- Houses the hand controls of an exoskeleton, on the wearer's shoulder strap.
- Strap: 52 mm wide, passing behind the case. A lid and a clamp behind it are held by M3 screws that must pass beside the strap.
- Stop button: M16 thread, 30 mm head, 26 mm deep behind the panel. It must be found without looking.
- Two push buttons: M12, 17 mm collars, 19 mm deep.
- One rocker switch: body 19 x 12.7 mm, flange 21 x 15, 17 mm deep.
- A 5 mm cable enters from above through an M12 gland, whose nut is 18 mm across flats.
- Knocks, sweat, gloved hands.
- Ten a year.

Gloves and the strap set the size. The screws' centres sit at 31 mm to either side, 5 mm outside the strap's edge, in 10 mm posts that merge with the walls, which makes the case 72 mm wide. It is 96 mm long. The stop button has the lower half to itself, away from the others, and the two buttons flank the rocker above. A depth of 36 mm leaves 10 mm behind the stop button for its wires. The cable's hole is in the top wall, 12 mm from the back, where the gland nut just fits. I print it in ASA with 2 mm walls, face down, so the panel comes out flat and needs no support. Printed holes shrink, so the round ones are 0.5 mm over their threads. Each post has a 4 mm hole for a melted-in M3 insert.

The model, in build123d:

```python
"""Control case."""

from collections import namedtuple
from build123d import *

Thread = namedtuple("Thread", "d pitch drill")
PANEL_12, PANEL_16 = Thread(12, 1, 11), Thread(16, 1, 15)
ROCKER_HOLE, PANEL_PLAY = (19.4, 13.1), 0.5  # printed holes come out small
CONTROL = (72, 96, 36)
CONTROL_WALL = 2
CONTROL_SCREWS = [(i * 31, j * 43) for i in (-1, 1) for j in (-1, 1)]
STOP_AT, BUTTONS_AT, MODE_AT, GLAND_Z = (0, -24), [(-20, 14), (20, 14)], (0, 14), 12


def aim(at, way, across=None):
    """A place whose z points along way."""
    return Location(Plane(origin=at, z_dir=way, x_dir=across))


wide, long, high = CONTROL
with BuildPart() as case:
    with BuildSketch():
        RectangleRounded(wide, long, 5)
    extrude(amount=high)
    chamfer(case.edges().group_by(Axis.Z)[-1], 1.2)
    with BuildSketch():
        Rectangle(wide - 2 * CONTROL_WALL, long - 2 * CONTROL_WALL)
        with Locations(*CONTROL_SCREWS):
            RectangleRounded(10, 10, 3, mode=Mode.SUBTRACT)
    extrude(amount=high - CONTROL_WALL, mode=Mode.SUBTRACT)
    with Locations(*CONTROL_SCREWS):
        Hole(2, 8)
    with BuildSketch(Plane.XY.offset(high)):
        with Locations(STOP_AT):
            Circle((PANEL_16.d + PANEL_PLAY) / 2)
        with Locations(*BUTTONS_AT):
            Circle((PANEL_12.d + PANEL_PLAY) / 2)
        with Locations(MODE_AT):
            Rectangle(*ROCKER_HOLE[::-1])
    extrude(amount=-CONTROL_WALL, mode=Mode.SUBTRACT)
    with Locations(aim((0, long / 2, GLAND_Z), (0, 1, 0))):
        Hole((PANEL_12.d + PANEL_PLAY) / 2, CONTROL_WALL + 1)

result = case.part
```
